Please design the pin that keeps a clamp's toothed hub from unwinding. The user lifts it by a knob to release the hub. Heights count from the hub's axis, which is square to the pin.

Dropped, the pin's tip rests at 8 mm on the tooth floor, beside a tooth wall with a 1.1 mm corner radius. Parked, it stands at 11.5, and it must stop after 0.7 mm more. It slides in a 5.2 mm bore that ends in a ceiling at 20.8. A 3.2 mm hole leads on from there to the top at 25.5.

The spring, 5 mm outside, of 0.5 mm wire and 9.5 mm long when free, pushes down from that ceiling; it should be 8.3 mm long when the pin is dropped. The knob has an M3 thread 8.5 mm deep, whose mouth is at 22 when dropped.

A hand forcing the hub backward loads the tip sideways with 330 N. Each machine has two, so 800 a year.

Three diameters on one axis make this a lathe part. I use 420 stainless steel, hardened, because the tip slides over teeth at every click.

The head is 5 mm thick, an easy fit in the 5.2 mm bore. Across it 330 N gives 17 MPa of shear. A 0.9 mm chamfer at the tip clears the tooth's corner radius, so the pin reaches the floor. The head is 4.5 mm long, which puts the spring's seat at 12.5 and leaves the 8.3 mm asked for.

A 3.8 mm stem guides the spring from inside. Its shoulder, 8.6 mm from the tip, meets the ceiling after 20.8 − 16.6 = 4.2 mm of lift: 3.5 to park and 0.7 over. So the shoulder is the stop, and the spring is never crushed.

Above it a 3 mm shank passes the hole. The pin is 21.5 mm long, with M3 thread on the last 7.8 mm, of which 7.5 mm sit in the knob.

The model, in build123d:

```python
"""Lock pin. z counts from its tip, which lies 8 above the hub's axis when the pin is dropped."""

from build123d import *

YOKE_H = 38
TOOTH_FLOOR = 8
LIFT = 3.5
OVERLIFT = 0.7
SPRING_TOP = 1.8
PIN_D = 5
PIN_HEAD = 4.5
STEM_D = 3.8
PIN_L = 21.5
PIN_Z = TOOTH_FLOOR + LIFT
SPRING_L = YOKE_H / 2 + SPRING_TOP - PIN_Z - PIN_HEAD


def turned(*outline):
    """A body of revolution about z, from its (radius, z) corners."""
    with BuildPart() as body:
        with BuildSketch(Plane.XZ):
            Polygon(*outline, align=None)
        revolve(axis=Axis.Z)
    return body.part


STEM_L = PIN_HEAD + SPRING_L - OVERLIFT  # its shoulder ends the lift
PIN = [(PIN_D / 2 - 0.9, 0), (PIN_D / 2, 0.9), (PIN_D / 2, PIN_HEAD), (STEM_D / 2, PIN_HEAD), (STEM_D / 2, STEM_L), (3 / 2, STEM_L), (3 / 2, PIN_L - 0.3), (3 / 2 - 0.3, PIN_L)]

result = turned((0, 0), *PIN, (0, PIN_L))
```
